- Passes a 28 mm stroke from a screw drive in air to a lever in vacuum. A bellows round it makes the seal.
- Datum: lever pin axis. The pin is 4.94 mm, with 11.7 mm between its shoulders; the lever's roller is 5.2 mm wide, and its edge reaches 15 mm towards the drive.
- Guide: 16 mm bore. Its end, 20 mm across, is the shut stop, 60 mm from the datum.
- Bellows: 36/21 mm, thin sheet, joined at its outer edge, also at 60 mm.
- Drive nut: seats at 67 mm, with a spigot 17.94 x 5 mm and three M3 screws evenly spaced on a 13.5 mm radius, reaching 3.5 mm in. The nut can't turn; one screw lies in line with the lever pin, which lines the stem up with the lever.
- The 12 mm drive screw comes within 34 mm of the datum.
- Load: 2.7 kN on the stop.
- 120 °C; 400 a year.

The drive screw has to go somewhere when the valve opens, so the stem is hollow from the air side: 12.5 mm bore, 35 mm deep, ending 2 mm beyond the screw's tip. The shank is 15.8 mm, for 0.2 mm of play in the guide, with 1.65 mm of wall.

The 36 mm head takes the bellows and the nut. Its edge has a lip 0.4 mm thick, with a groove behind it, so the thin bellows can be welded without the head drawing off the heat. The nut's seat is 18 mm across and 5.5 mm deep. That leaves 1.5 mm above the stop, the thinnest place under load: 2700/(π x 18 x 1.5) = 32 MPa in shear.

At the other end a 5.5 mm slot, running 17 mm past the pin, lets the lever in, and flats 11.5 mm apart suit the pin. Between slot and bore 15 mm stays solid, keeping air from vacuum. It is turned from 304 bar.

The model, in build123d:

```python
"""Stem. Hollow on the air side, where the spindle dips into it; forked for the lever."""

from math import cos, radians, sin
from build123d import *

EDGE = 0.3  # broken edges
PITCH = {3: 0.5, 4: 0.7, 5: 0.8, 6: 1, 8: 1.25}
TUBE_END = 88
STROKE = 28
BELLOWS_D = 36
LIP = 0.4
LIP_RELIEF = 1.5
STEM_D, STEM_NOSE, STEM_HEAD, STEM_BORE, STEM_DEPTH = 16, 7.5, 7, 12.5, 35
NUT_L = 10
SPIGOT_D = 18
SPIGOT_L = 5
NUT_SCREWS = [(13.5 * cos(radians(a)), 13.5 * sin(radians(a))) for a in (30, 150, 270)]
BEARING_L = 11.5
COLLAR_L = 3
COLLAR_ROOM = 2.5
STEM_TAP = (3, 4.2, 5)
BEARING_X = TUBE_END - BEARING_L
NUT_SHUT = BEARING_X - COLLAR_L + COLLAR_ROOM - STROKE - NUT_L
PIVOT_X = -15
PIN_D = 5
FORK_T, FORK_GAP, FORK_DEPTH, FORK_FLAT = 11.5, 5.5, 17, 8
STEM_L = NUT_SHUT - (PIVOT_X - STROKE / 2)  # pin to head
SHANK_L = STEM_L - STEM_HEAD
STEM = [-STEM_NOSE, (STEM_D - 0.2, SHANK_L), (BELLOWS_D, SHANK_L + LIP),
        (BELLOWS_D - LIP_RELIEF, SHANK_L + LIP + LIP_RELIEF), (BELLOWS_D, STEM_L)]
STEM_INSIDE = [STEM_L - STEM_DEPTH, (STEM_BORE, STEM_L - SPIGOT_L - 0.5), (SPIGOT_D, STEM_L)]


def outline(steps, edge=0):
    """The corners of a stepped round, its two ends chamfered by edge."""
    heights = [steps[0]] + [z for _, z in steps[1:]]
    points = [p for (d, z), below in zip(steps[1:], heights) for p in ((d, below), (d, z))]
    if edge:
        (d0, z0), (d1, z1) = points[0], points[-1]
        points = [(d0 - 2 * edge, z0), (d0, z0 + edge), *points[1:-1], (d1, z1 - edge), (d1 - 2 * edge, z1)]
    return points


def revolved(points):
    with BuildPart() as p:
        with BuildSketch(Plane.XZ):
            Polygon(*[(d / 2, z) for d, z in points], align=None)
        revolve(axis=Axis.Z)
    return p.part


def stepped(steps, edge=0):
    return revolved([(0, steps[0]), *outline(steps, edge), (0, steps[-1][1])])


def tapped_hole(d, tapped, drilled):
    Hole(d / 2, tapped)
    Hole((d - PITCH[d]) / 2, drilled)


with BuildPart() as p:
    add(stepped(STEM, EDGE))
    add(stepped(STEM_INSIDE), mode=Mode.SUBTRACT)
    Box(2 * STEM_D, FORK_GAP, 2 * FORK_DEPTH, mode=Mode.SUBTRACT)
    with GridLocations(0, FORK_T + STEM_D, 1, 2):
        Box(STEM_D, STEM_D, 2 * FORK_FLAT, mode=Mode.SUBTRACT)
    with Locations(Plane.XZ):
        Hole(PIN_D / 2)
    with Locations((0, 0, STEM_L)), Locations(*NUT_SCREWS):
        tapped_hole(*STEM_TAP)

result = p.part
```
